This is the upright side member of a framed panel in an indoor folding screen, and the panel stands on its lower end. Measured from mid-length, two rails 18.5 mm thick meet its inner edge from 805.5 to 846.5 mm, up and down; each rail end has two 6.1 mm holes, 16 deep, in mid-thickness at 823.5 and 837.5. Between the rails it holds a glued infill 5.5 mm thick and 1625 long, which reaches 7 mm past the inner edge and whose front lies 4.9 mm in front of mid-thickness. The outer edge, at most 43 mm from the inner, carries three hinge leaves at 0 and ±665 mm, each with two 3 × 16 countersunk wood screws 12 mm above and below its centre, through 1.2 mm of steel. The screen weighs up to 8 kg and is pulled open with 100 N. We need 120,000 a year, for left and right sides.

The panel has to be light, so the stile is cedar, 38.5 × 18.5 mm, sawn to 1700 and painted with its glue faces bare. That length carries it 3.5 mm past each rail, so only the stile touches the floor.

The groove is 6 mm wide and 7.5 deep, set 2 mm toward the front, which gives the 5.5 mm infill room for glue and paint. A router cuts it with round ends that stop 816 mm from the middle, hidden behind the rail ends and 4.45 mm short of the first dowel hole before the lip's 1 mm chamfer. The chamfer leads the infill in.

Four 6.1 mm holes, 16 deep, take 6 × 30 dowels. Six 2 mm pilot holes, also 16 deep, enter from the outer edge; 15 mm of solid wood remains between them and the groove. Their mouths are countersunk to 4.2 mm, because the screw head's cone reaches through the leaf. Everything is symmetrical about mid-length, so the piece turns end for end to serve the other side.

The part in FreeCAD (millimetres):

```python
"""Hinge stile."""

import FreeCAD as App
import Part
from FreeCAD import Vector

WIDTH, HEIGHT, THICK = 400, 1700, 18.5
COLUMNS, ROWS = 6, 14
CELL_W, CELL_H, BAR = 43, 103, 13
EASE = 1  # radius on the long edges of stiles and rails
OPEN_W = COLUMNS * (CELL_W + BAR) - BAR
OPEN_H = ROWS * (CELL_H + BAR) - BAR
STILE_W = (WIDTH - OPEN_W) / 2
BORDER = 7  # how far the infill reaches into the groove
GROOVE_W, GROOVE_DEPTH, LEAD_IN = 6, BORDER + 0.5, 1
GROOVE_Y = -2  # toward the front, where the infill lies
GROOVE_L = OPEN_H + 2 * GROOVE_DEPTH  # between its round ends
DOWEL_D, DOWEL_L = 6, 30
DOWEL_HOLE, DOWEL_DEPTH = DOWEL_D + 0.1, DOWEL_L / 2 + 1  # for DIN 68150 dowels
DOWEL_AT = (18, 32)  # from the rail's inner edge
DOWEL_Z = [end * (OPEN_H / 2 + at) for end in (-1, 1) for at in DOWEL_AT]
HINGE_Z = (-665, 0, 665)  # from the middle of the stile
HINGE_L, LINK_H = 45, 21
HALF = (HINGE_L - LINK_H) / 2  # from the hinge's middle to each screw
SCREW_L = 16
PILOT_D, PILOT_SINK = 2, 4.2
SCREW_Z = [z + side * HALF for z in HINGE_Z for side in (-1, 1)]


def make_groove():
    front, back = GROOVE_Y - GROOVE_W / 2, GROOVE_Y + GROOVE_W / 2
    top = GROOVE_L / 2
    a, b = Vector(0, front, -top), Vector(0, back, -top)
    c, d = Vector(0, back, top), Vector(0, front, top)
    outline = Part.Wire([
        Part.Arc(a, Vector(0, GROOVE_Y, -top - GROOVE_W / 2), b).toShape(),
        Part.LineSegment(b, c).toShape(),
        Part.Arc(c, Vector(0, GROOVE_Y, top + GROOVE_W / 2), d).toShape(),
        Part.LineSegment(d, a).toShape(),
    ])
    return Part.Face(outline).extrude(Vector(-GROOVE_DEPTH, 0, 0))


def in_groove_mouth(edge):
    center = edge.CenterOfMass
    return (
        abs(center.x) < 0.1
        and abs(center.y - GROOVE_Y) < GROOVE_W / 2 + 1
        and abs(center.z) < GROOVE_L / 2 + GROOVE_W
    )


def make_end_stile():
    """Upright along z, its inner edge on x = 0."""
    stile = Part.makeBox(
        STILE_W, THICK, HEIGHT, Vector(-STILE_W, -THICK / 2, -HEIGHT / 2)
    )
    long_edges = [e for e in stile.Edges if abs(e.Length - HEIGHT) < 0.001]
    stile = stile.makeFillet(EASE, long_edges).cut(make_groove())
    stile = stile.makeChamfer(
        LEAD_IN, [e for e in stile.Edges if in_groove_mouth(e)]
    )
    return stile.cut([
        Part.makeCylinder(
            DOWEL_HOLE / 2, DOWEL_DEPTH, Vector(0, 0, z), Vector(-1, 0, 0)
        )
        for z in DOWEL_Z
    ])


def make_screw_hole(z):
    start, inward = Vector(-STILE_W, 0, z), Vector(1, 0, 0)
    pilot = Part.makeCylinder(PILOT_D / 2, SCREW_L, start, inward)
    sink = Part.makeCone(PILOT_SINK / 2, 0, PILOT_SINK / 2, start, inward)
    return pilot.fuse(sink)


result = make_end_stile().cut([make_screw_hole(z) for z in SCREW_Z])
Part.show(result)
```
